In an optical encoder, this part carries the glass code disc on a small spindle. Heights are in mm above its seat, a shim ring of 6.2 × 12.

- Spindle: 5.98 diameter with a flat 2.49 from the axis, which must set this part's angle. It ends at 4.4.
- An M3 screw in the spindle's end clamps this part through a washer of 9 diameter.
- Disc: glass, 42 × 12 × 1, underside at 2.7. Before it is glued it must shift 0.1 any way, to be centred within 0.005.
- Light passes through the disc from radius 15 outward.
- A fixed collar surrounds the seat: opening 14.7, outside 25, top at 0.5. Shims from 0.1 to 0.9 thick move this part by up to 0.4 either way against it.
- 3000 rpm, up to 13,900 rad/s², about 90 °C.
- 10,000 a year.

The disc's seat must run true to the underside, which is clamped on the shim, so the part is turned from 6061-T6 bar, with underside, disc face and pilot cut in one chucking: the underside points away from the chuck, and a grooving tool cuts the disc face and pilot behind the flange. The bore is then broached to 6 with a flat at 2.5, which sets the angle.

The pilot is 11.8 in the disc's 12 bore, which gives the 0.1 of shift for centring. The disc lies on a flange of 20 diameter, a glue ring 4 wide that stays well inside the light.

Below the flange the part narrows to 11.2 and reaches down into the fixed collar. The flange's underside is at 1.3, so it clears the collar by 0.8, and by 0.4 with the thinnest shim.

The hub is 5 high and the spindle ends at 4.4, so the washer presses on the hub and not on the spindle.

The model, in build123d:

```python
"""Disc hub."""

from math import radians, sin, tan
from build123d import *

SPINDLE_BEARING = (8, 19, 6, 11.5)
SPACER_L = 2
BEARINGS_L = 2 * SPINDLE_BEARING[2] + SPACER_L
POST_TOP = 23.5
SHIM_AT, SHIM = BEARINGS_L + 1, (6.2, 12, 0.5)  # chosen from 0.1 to 0.9 by gauge, to set the optical gap within 0.05
HUB_AT = SHIM_AT + SHIM[2]
HUB_BORE = 6
HUB_FLAT = 2.5
HUB_L = 5
HUB_D = 20
RECEIVER, SLIT_T, OPTICAL_GAP = (6, 7, 3.5), 0.6, 0.2
DISC_ID = 12
DISC_T = 1
DISC_ADJUST = 0.1
DISC_AT = POST_TOP - RECEIVER[2] - SLIT_T - OPTICAL_GAP - DISC_T


def rounded(before, corner, after):
    """Where a corner (x, y, radius) leaves its sides, and the middle of its arc; a sharp corner is one point."""
    at = Vector(*corner[:2])
    if len(corner) == 2:
        return [at]
    back, on = (Vector(*before[:2]) - at).normalized(), (Vector(*after[:2]) - at).normalized()
    half = radians(back.get_angle(on)) / 2
    leg, sag = corner[2] / tan(half), corner[2] / sin(half) - corner[2]
    return [at + back * leg, at + (back + on).normalized() * sag, at + on * leg]


def outline(corners, plane=Plane.XY):
    """A face through corners (x, y), or (x, y, radius) where they are rounded."""
    if sum(a[0] * b[1] - a[1] * b[0] for a, b in zip(corners, [*corners[1:], corners[0]])) < 0:
        corners = corners[::-1]
    bends = [rounded(corners[k - 1], corner, corners[(k + 1) % len(corners)]) for k, corner in enumerate(corners)]
    with BuildSketch(plane) as sketch:
        with BuildLine():
            add([Edge.make_line(bends[k - 1][-1], bend[0]) for k, bend in enumerate(bends)])
            add([Edge.make_three_point_arc(*bend) for bend in bends if len(bend) > 1])
        make_face()
    return sketch.sketch


def section(corners):
    """Half the section of a round shape, through corners (r, z)."""
    return outline(corners, Plane.XZ)


HUB_PILOT_R, HUB_FACE, HUB_MOUTH = DISC_ID / 2 - DISC_ADJUST, DISC_AT - HUB_AT, HUB_BORE / 2 + 0.3
HUB = [(HUB_PILOT_R - 0.3, HUB_L), (HUB_PILOT_R, HUB_L - 0.3), (HUB_PILOT_R, HUB_FACE), (HUB_D / 2, HUB_FACE), (HUB_D / 2, HUB_FACE - 1.4), (5.6, HUB_FACE - 1.4), (5.6, 0)]

with BuildPart() as hub:
    revolve(section([*HUB, (HUB_MOUTH, 0), (0, HUB_MOUTH), (0, HUB_L)]))
    with BuildSketch():
        Circle(HUB_BORE / 2)
        with Locations((HUB_FLAT, 0)):
            Rectangle(HUB_BORE, HUB_BORE, align=(Align.MIN, Align.CENTER), mode=Mode.SUBTRACT)
    extrude(amount=HUB_L, mode=Mode.SUBTRACT)

result = hub.part
```
